A robot's turning deck rides on a ring with 140 outer teeth of module 3 and 20° pressure angle, and this part drives it from a gearbox shaft 240 from the ring's centre, at up to 75 rpm and 60 N m in both directions. The shaft is 20 in diameter with a 6 by 6 key and a shoulder; measured up from that shoulder, the ring's teeth run from 1 to 27, the shaft ends at 27.5 with an M8 thread in it, and the deck turns overhead at 36. Dust gets in, greasing is rare, and 400 a year are wanted.

The centre distance leaves 2 × 240 / 3 − 140 = 20 teeth, a ratio of 7 and enough teeth to avoid undercutting.

At the 30 mm pitch radius, 60 N m is 2 kN on the tooth. Over the 26 mm of engagement that is about 80 MPa at the root. The bending is mild, so wear with scarce grease decides. The part is 42CrMo4, hobbed and then hardened.

It is 28 wide, 1 more than the ring's teeth at each end, so a small height error costs no contact. It also stands 0.5 above the shaft's end, so a washer and screw clamp it against the shoulder, and they still pass under the deck.

The teeth are thinned by 0.15 for backlash, because the ring will not run perfectly true. The blank is turned and broached before hobbing. The bore is ground last, after hardening has moved it.

CAD program (CadQuery, mm):

```python
"""Pinion, drawn upside down: the end at z = 28 sits on the shaft's shoulder, so that the bore's lead-in meets the shaft first."""

import math
import cadquery as cq

PIN_D = 20
MODULE = 3
PINION_TEETH = 20
BACKLASH = 0.15
PINION_W = 28


def polar(r, degrees):
    return r * math.cos(math.radians(degrees)), r * math.sin(math.radians(degrees))


def gear(teeth):
    """Involute spur gear of 20 degrees with a tooth on +x."""
    pitch = MODULE * teeth / 2
    base, tip, root = pitch * math.cos(math.radians(20)), pitch + MODULE, pitch - 1.25 * MODULE
    involute = lambda r: math.tan(math.acos(base / r)) - math.acos(base / r)
    half = lambda r: math.degrees((math.pi * MODULE / 2 - BACKLASH) / (2 * pitch) + involute(pitch) - involute(max(r, base)))
    flank = max(root, base)
    profile = cq.Workplane("XY").moveTo(*polar(root, -half(root)))
    for a in (k * 360 / teeth for k in range(teeth)):
        if root < base:
            profile = profile.lineTo(*polar(base, a - half(base)))
        profile = (
            profile
            .threePointArc(polar(pitch, a - half(pitch)), polar(tip, a - half(tip)))
            .threePointArc(polar(tip, a), polar(tip, a + half(tip)))
            .threePointArc(polar(pitch, a + half(pitch)), polar(flank, a + half(flank)))
        )
        if root < base:
            profile = profile.lineTo(*polar(root, a + half(root)))
        profile = profile.threePointArc(polar(root, a + 180 / teeth), polar(root, a + 360 / teeth - half(root)))
    return profile.close()


PINION_KEY = (6, PIN_D / 2 + 2.8)  # DIN 6885: width, and floor from the axis


def make_pinion():
    w, reach = PINION_KEY
    keyway = cq.Workplane("XY").box(reach, w, PINION_W, centered=(False, True, False))
    return (
        gear(PINION_TEETH)
        .extrude(PINION_W)
        # H7 bore, with a lead-in of 0.5 on top
        .faces(">Z")
        .workplane(origin=(0, 0, PINION_W))
        .cskHole(PIN_D, PIN_D + 1, 90)
        .cut(keyway)
    )


result = make_pinion()
```
